This carriage links a dispensing head to the guide inside a beam, reaching round a fixed cover strip. Depths run forward from the guide blocks' faces, heights from the beam's middle. Two blocks 43 mm apart, centred 13 mm up, each have M3 threads on 20 x 25 mm. A belt clamp has M3 threads 12 mm apart, 14.4 mm down. The beam's opening is 98 mm high; the strip is 81 mm high and lies at depths 9 to 12 mm. The head's back plate sits at depth 18 mm, with M4 screws on 75 x 90 mm and holes for 3 mm dowels at ±45 mm, 25 mm right of centre. A home flag's two M3 screws enter from behind, 9 mm apart and 44.5 mm up. Buffers stand 246 mm from mid-travel; the carriage runs 200 mm each way with 4 mm spare. The head weighs 90 N and tips it forward with 9 N m. 600 a year.

Block seats and head seats must be parallel, or the tool leans, so the carriage is milled all over from 6061-T6 plate and located by dowels.

Its length follows from the buffers: 2 x (246 - 200 - 4) = 84 mm. The web is 8 mm thick, 1 mm short of the strip, and the heads of the block and clamp screws are sunk 3.5 mm into it. The two arms fit between the strip's edge at 40.5 mm and the opening at 49 mm. At 6 mm thick, from 42 to 48 mm, they clear the strip by 1.5 mm and the beam by 1 mm.

The arms end at 18 mm and carry the M4 threads and two blind dowel seats. Tipping puts 9 N m / 90 mm = 100 N on each arm, which is little. What limits the arm is the M4 thread, with 1 mm of wall on either side.

CAD program (build123d, mm):

```python
"""X carriage, lying on its back: x runs to the right, y up from the beam's middle, z forward from the guide blocks' faces."""

import math
from typing import NamedTuple
from build123d import *

UP = (0, 0, 1)
DOWN = (0, 0, -1)
PITCH = {3: 0.5, 4: 0.7, 5: 0.8, 6: 1.0}  # ISO coarse threads
CLEARANCE = {3: 3.4, 4: 4.5, 5: 5.5, 6: 6.6}
COUNTERBORE = {3: 6.5, 4: 7.5, 5: 9.5, 6: 11}
DOWEL_IN = 6
DOWEL_ROOM = 1.5
DOWEL_LEAD = 0.3
BEAM_Y = 442
WEB = -31
RAIL_SEAT = -27


class Guide(NamedTuple):
    length: float
    width: float
    height: float
    pitch: float
    holes: int
    top: float  # of the block, above the rail's seat
    gap: float
    block: tuple  # length over the end caps, length of the steel, width
    bolts: tuple
    bolt_deep: float
    apart: float  # the two blocks


GUIDE_15 = Guide(510, 15, 10, 40, 13, 16, 4, (42.1, 26.7, 32), (20, 25), 4, 43)
RAIL_Y = 13
BELT_Y = -13
CARRIAGE_Z = RAIL_SEAT + GUIDE_15.top  # the guide blocks' faces, from the beam's front
BELT_PITCH = 2
PULLEY_TEETH = 20
PITCH_R = PULLEY_TEETH * BELT_PITCH / (2 * math.pi)
CLAMP_SCREWS = [(-6, 5), (6, 5)]
CLAMP_Y = BELT_Y - PITCH_R
CARRIAGE_L, CARRIAGE_W, CARRIAGE_T, CARRIAGE_ARM = 84, 96, 8, 6
SENSOR_Y = 38
FLAG_SCREWS = [(-4.5, 6.5), (4.5, 6.5)]
Z_FACE = 394
Z_PLATE_T = 10
Z_MOUNT_X, Z_DOWEL_X = 37.5, 25  # the module's four screws and two dowels, from the head's middle
Z_PLATE_REAR = Z_FACE - WEB + Z_PLATE_T


class Holes(NamedTuple):
    """One row of a hole table: like holes, drilled from the mouths "at" along "way"."""
    at: list
    way: tuple
    d: float
    depth: float
    thread: bool = False
    blind: bool = False
    sink: tuple = None  # counterbore: diameter, depth
    cone: float = 0  # countersink diameter
    ream: bool = False

    @property
    def core(self):
        return self.d - PITCH[self.d] if self.thread else self.d

    @property
    def drilled(self):
        return self.depth + 3 * PITCH[self.d] if self.thread and self.blind else self.depth

    def mouths(self, down=0):
        return [Location(Plane(Vector(p) + Vector(self.way) * down, z_dir=-Vector(self.way))) for p in self.at]

    def seats(self):
        """Where the screws' heads bear."""
        return self.mouths(self.sink[1] if self.sink else 0)


def tapped(at, way, size, depth, blind=True):
    return Holes(at, way, size, depth, thread=True, blind=blind)


def clear(at, way, size, depth, sink=0):
    return Holes(at, way, CLEARANCE[size], depth, sink=(COUNTERBORE[size], sink) if sink else None)


def dowel_seats(at, way, d, room=DOWEL_ROOM):
    """Reamed holes that dowels are pressed into."""
    return Holes(at, way, d, DOWEL_IN + room, blind=True, cone=d + 2 * DOWEL_LEAD, ream=True)


def grid(pitch, count=(2, 2), about=(0, 0)):
    return [(about[0] + pitch[0] * (i - (count[0] - 1) / 2), about[1] + pitch[1] * (j - (count[1] - 1) / 2)) for i in range(count[0]) for j in range(count[1])]


def shifted(points, dx, dy):
    return [(x + dx, y + dy) for x, y in points]


def at_z(z, points):
    return [(x, y, z) for x, y in points]


def outline(corners):
    """A face from its corners (x, y) or (x, y, radius)."""
    edges, ends = [], []
    for k, (x, y, *radius) in enumerate(corners):
        here = Vector(x, y)
        a, b = ((Vector(corners[n % len(corners)][:2]) - here).normalized() for n in (k - 1, k + 1))
        r, half = sum(radius), math.radians(a.get_angle(b)) / 2
        ends.append((here + a * (r / math.tan(half)), here + b * (r / math.tan(half))))
        if r:
            edges.append(Edge.make_three_point_arc(ends[-1][0], here + (a + b).normalized() * (r / math.sin(half) - r), ends[-1][1]))
    edges += [Edge.make_line(ends[k - 1][1], ends[k][0]) for k in range(len(ends)) if (ends[k - 1][1] - ends[k][0]).length > 1e-6]
    face = Face(Wire(edges))
    return face if face.normal_at().Z > 0 else -face


def mirrored(half):
    """The corners of a symmetric outline from those at +x."""
    return half + [(-x, *rest) for x, *rest in reversed(half)]


def turned(profile):
    """A solid of revolution about z from corners (radius, z)."""
    with BuildPart() as solid:
        with BuildSketch(Plane.XZ):
            add(outline(profile))
        revolve(axis=Axis.Z)
    return solid.part


def drill(*rows):
    """Cuts rows of a hole table into the part that is being built."""
    for row in rows:
        mouth = [(row.sink[0] / 2, 0), (row.sink[0] / 2, -row.sink[1]), (row.d / 2, -row.sink[1])] if row.sink else \
            [(row.cone / 2, 0), (row.d / 2, (row.d - row.cone) / 2)] if row.cone else [(row.d / 2, 0)]
        pilot = [(row.core / 2, -row.depth), (row.core / 2, -row.drilled)] if row.drilled > row.depth else []
        cutter = turned([(0, 0), *mouth, (row.d / 2, -row.depth), *pilot, (0, -row.drilled)])
        with Locations(*row.mouths()):
            add(cutter, mode=Mode.SUBTRACT)


def block_screws(guide):
    return [p for way in (-1, 1) for p in grid(guide.bolts, about=(way * guide.apart / 2, RAIL_Y))]


CARRIAGE_HOLES = [clear(at_z(CARRIAGE_T, screws), DOWN, 3, CARRIAGE_T, sink=3.5) for screws in (block_screws(GUIDE_15), shifted(CLAMP_SCREWS, 0, CLAMP_Y))]
X_ARM_TOP = BEAM_Y - Z_PLATE_REAR - CARRIAGE_Z
X_ARM_Y = (CARRIAGE_W - CARRIAGE_ARM) / 2
X_CARRIAGE_SECTION = mirrored([(CARRIAGE_W / 2, 0), (CARRIAGE_W / 2, X_ARM_TOP), (CARRIAGE_W / 2 - CARRIAGE_ARM, X_ARM_TOP), (CARRIAGE_W / 2 - CARRIAGE_ARM, CARRIAGE_T)])
X_CARRIAGE_HOLES = [
    *CARRIAGE_HOLES,
    tapped(at_z(X_ARM_TOP, grid((2 * Z_MOUNT_X, 2 * X_ARM_Y))), DOWN, 4, 11.5),
    tapped(at_z(0, shifted(FLAG_SCREWS, 0, SENSOR_Y)), UP, 3, 6),
]
X_CARRIAGE_SEATS = dowel_seats(at_z(X_ARM_TOP, grid((0, 2 * X_ARM_Y), (1, 2), (Z_DOWEL_X, 0))), DOWN, 3)

with BuildPart() as carriage:
    with BuildSketch(Plane.YZ):
        add(outline(X_CARRIAGE_SECTION))
    extrude(amount=CARRIAGE_L / 2, both=True)
    drill(*X_CARRIAGE_HOLES, X_CARRIAGE_SEATS)

result = carriage.part
```
